Cooling water reaches a sensor head in a vacuum chamber through two identical risers; design one. Datum: the centre of its lower end, z up, x toward the chamber's couplings.

- Lower end: stands in a steel sleeve of 4.1 mm bore up to z = 32.5, to be sealed there.
- Upper end: at x = 29.1, z = 242.6 mm, pointing 35 degrees off vertical toward +x. A weld fitting of 4 mm outside and 3 mm inside diameter continues it.
- A loose cover is lifted along the riser for service, so it must stay straight and upright to z = 116 at least.
- Water: 0.2 l/min at 4 bar, with particles of 2 mm.
- Outside: vacuum to 1e-8 mbar, bake at 130 °C, helium leak below 1e-9 mbar l/s.
- The riser carries no part of the head. The fitting is held while its coupling is tightened.
- 600 a year.

Seamless 304L tube, 4 x 0.5 mm, fits the sleeve with a 0.05 mm braze gap and meets the fitting wall to wall for a butt weld. Its 3 mm bore passes the 2 mm particles. Pressure hardly loads it: 4 bar on the gauge is 0.5 MPa against the vacuum outside, and 0.5 x 3/(2 x 0.5) = 1.5 MPa.

The first leg runs upright for 143 mm to its corner. The bend starts just below that, well above the 116 mm the cover needs. Bends of 9 and 26 degrees then add up to the 35 degrees asked. Both lie in one plane and share a 15 mm radius, so one former makes them, and the same piece serves on either side. The last leg keeps about 26 mm straight for the weld.

Brazing leaves the tube soft. With 170 MPa yield and a section modulus of 4.3 mm³, a side force of 170 x 4.3/210 = 3.5 N at the upper end starts to bend it above its support. That is enough only because the fitting is held during tightening.

CAD program (CadQuery, mm):

```python
"""Water tube."""

from math import cos, radians, sin, tan
import cadquery as cq

TUBE_D = 4
TUBE_BEND_R = 15
TUBE_WALL = 0.5
TUBE_LEGS = [(143, 90), (76, 81), (30, 55)]  # length to the next corner, slope

path = cq.Workplane("XZ")
used = 0  # length of the leg taken up by the bend before it
for (length, slope), (_, next_slope) in zip(TUBE_LEGS, TUBE_LEGS[1:]):
    setback = TUBE_BEND_R * tan(radians(abs(slope - next_slope)) / 2)
    a, b = radians(slope), radians(next_slope)
    path = path.polarLine(length - used - setback, slope).tangentArcPoint(
        (setback * (cos(a) + cos(b)), setback * (sin(a) + sin(b)))
    )
    used = setback

length, slope = TUBE_LEGS[-1]
path = path.polarLine(length - used, slope).wire()

result = (
    cq.Workplane("XY")
    .circle(TUBE_D / 2)
    .circle(TUBE_D / 2 - TUBE_WALL)
    .sweep(path)
)
```
